The two driven wheels of a cleaning robot turn on one axle and swivel together without end; this part joins the axle to the swivel. From the point where both axes cross, a 3 mm steel axle runs along x, with wheel hubs starting at x ±12.35, and a crown gear of 20.5 diameter between x -7.5 and -4.3, its hub ending at -10.3. A 3 mm steel shaft comes down the swivel axis with a pinion of 11.6 diameter from 6.3 to 10.5. Above, a 6.0 bore starts at 12.7 and is 12 long, narrowing upward by 0.6° a side, with a 0.5 washer of 12 diameter under it. A flat plate surrounds it at 16. A cover closes the gears from below at 0, held by two 2.6 x 8 tapping screws at y ±15, where it has 4.4 recesses, 1.1 deep, for spigots. The axle brings 2.9 N, or 16 N when a hand tips the robot, and then up to 44 N comes through the cover, 25 off the swivel. When the robot is lifted, the wheels must not drop out. Hair and grit get in; 200,000 a year.

Axle, shaft, washer and the bore above all rub on this part, and most of them are steel, so it is moulded in PA6 and greased.

It is a small box, open below, with room for the gears and 1.8 mm side walls that end 0.15 mm short of the wheel hubs. The axle's bearings are cut in half by the joint: their upper halves are here, so the axle drops in with its gear and wheels already on. Under 16 N they see 16 / (2 x 1.8 x 3) = 1.5 MPa.

The roof lies 0.2 mm over the pinion. When the robot is lifted, the carrier hangs on the pinion and needs no clip.

A hollow neck of 5.8 mm swivels in the bore with 0.2 mm of play, and guides the shaft inside. It is the weak point. If the shaft gave no help, 44 x 25 = 1,100 N mm over 17.4 mm³ would be 63 MPa, far over the 45 MPa or so at which moist PA6 yields. The shaft can give little, as the roof holds only 1.5 mm of it below the neck, so the neck as drawn fails under this load. The roof must get a ring of 22 diameter, 3.5 high, which lands on the plate above when the carrier tips. That leaves the neck 44 x (25 - 11) = 616 N mm, or 35 MPa, and this load has to be tested.

The model, in build123d:

```python
"""Carrier."""

from functools import cache
from math import radians, tan
from build123d import *

WALL = 1.8
CASE_WALL = 1.5  # the roof
DRAFT = 1
CORE_DRAFT = 0.6  # bores, posts and ribs
PLAY = 0.2  # on the diameter of a moulded bearing
LEAD_IN = 0.3
PILOT_D = 2.1
BOSS_D = 5.5
SPIGOT_D = 4.2
END_PLAY = 0.2
SHAFT_D = 3
WASHER_T = 0.5
NECK_D = 5.8
JOURNAL_L = 12
WHEEL_X = 17
PINION_Z, PINION_H = 6.3, 4.2  # above the axle
CARRIER_ROOM = (20.8, 21.4)
CARRIER_SCREW_Y = 15
CARRIER_BOSS_H = 7.6
CARRIER_ROOF = PINION_Z + PINION_H + END_PLAY
CARRIER_TOP = CARRIER_ROOF + CASE_WALL


def drafted(outline, start, end, angle=DRAFT):
    """The outline at height start, narrowing by the draft angle toward height end."""
    face = outline.face()
    solid = Solid.extrude_taper(face if face.normal_at().Z > 0 else -face, (0, 0, abs(end - start)), angle)
    return (solid if end > start else solid.mirror(Plane.XY)).moved(Pos(0, 0, start))


def rod(at, d, start, end, angle=0):
    """A round post, pin or bore of diameter d at height start, narrowing toward height end."""
    plane, high = Plane((*at, start), z_dir=(0, 0, 1 if end > start else -1)), abs(end - start)
    return Solid.make_cone(d / 2, d / 2 - high * tan(radians(angle)), high, plane) if angle else Solid.make_cylinder(d / 2, high, plane)


def pilot(at, start, end):
    """The cored hole that a tapping screw cuts its thread in."""
    return rod(at, PILOT_D + 0.05, start, end, CORE_DRAFT)


def rectangle(length, width, corner=0, at=(0, 0)):
    with BuildSketch() as outline:
        with Locations(at):
            RectangleRounded(length, width, corner) if corner else Rectangle(length, width)
    return outline.sketch


def turned(profile, corners=()):
    """A profile of (radius, z) revolved about z; corners lists (index, fillet radius)."""
    with BuildPart() as body:
        with BuildSketch(Plane.XZ) as section:
            Polygon(*profile, align=None)
            for k, radius in corners:
                fillet(section.vertices().sort_by_distance((*profile[k], 0))[0], radius)
        revolve(axis=Axis.Z)
    return body.part


def bore(d, low, high, ends=(1, 1)):
    """A bore along z with a lead-in at its lower and upper end."""
    r, (under, over) = d / 2, (LEAD_IN * end for end in ends)
    wall = [(r + under, low), (r, low + under), (r, high - over), (r + over, high)]
    return turned([(0, low), *dict.fromkeys(wall), (0, high)])


def cross_rod(d, x0, x1, y=0, z=0):
    return Solid.make_cylinder(d / 2, x1 - x0, Plane((x0, y, z), z_dir=(1, 0, 0)))


CARRIER_BOSSES = [(0, s * CARRIER_SCREW_Y) for s in (-1, 1)]
NECK_TOP = CARRIER_TOP + WASHER_T + JOURNAL_L - END_PLAY
SHAFT_LAND = CARRIER_ROOF + 3  # the shaft bears next to its pinion, and again above the neck


def carrier_plan(grow):
    return rectangle(CARRIER_ROOM[0] + 2 * grow, CARRIER_ROOM[1] + 2 * grow, 1 + grow)


def axle_bore():
    return cross_rod(SHAFT_D + PLAY, -WHEEL_X, WHEEL_X)


@cache
def make_carrier():
    with BuildPart() as carrier:
        add(drafted(carrier_plan(WALL), 0, CARRIER_TOP))
        for x, y in CARRIER_BOSSES:
            add([rod((x, y), BOSS_D + 0.3, 0, CARRIER_BOSS_H, DRAFT), drafted(rectangle(2.4, 3, at=(x, y * 0.83)), 0, CARRIER_BOSS_H), rod((x, y), SPIGOT_D, 0, -1)])
        add(rod((0, 0), NECK_D, CARRIER_TOP, NECK_TOP, CORE_DRAFT))
        chamfer(carrier.edges().group_by(Axis.Z)[-1], LEAD_IN)
        add([drafted(carrier_plan(0), 0, CARRIER_ROOF), axle_bore()], mode=Mode.SUBTRACT)
        add([bore(SHAFT_D + PLAY, CARRIER_ROOF, SHAFT_LAND, (1, 0)), rod((0, 0), SHAFT_D + PLAY, SHAFT_LAND, NECK_TOP, -CORE_DRAFT)], mode=Mode.SUBTRACT)
        add([pilot(p, -1, CARRIER_BOSS_H - 1.2) for p in CARRIER_BOSSES], mode=Mode.SUBTRACT)
    return carrier.part


result = make_carrier()
```
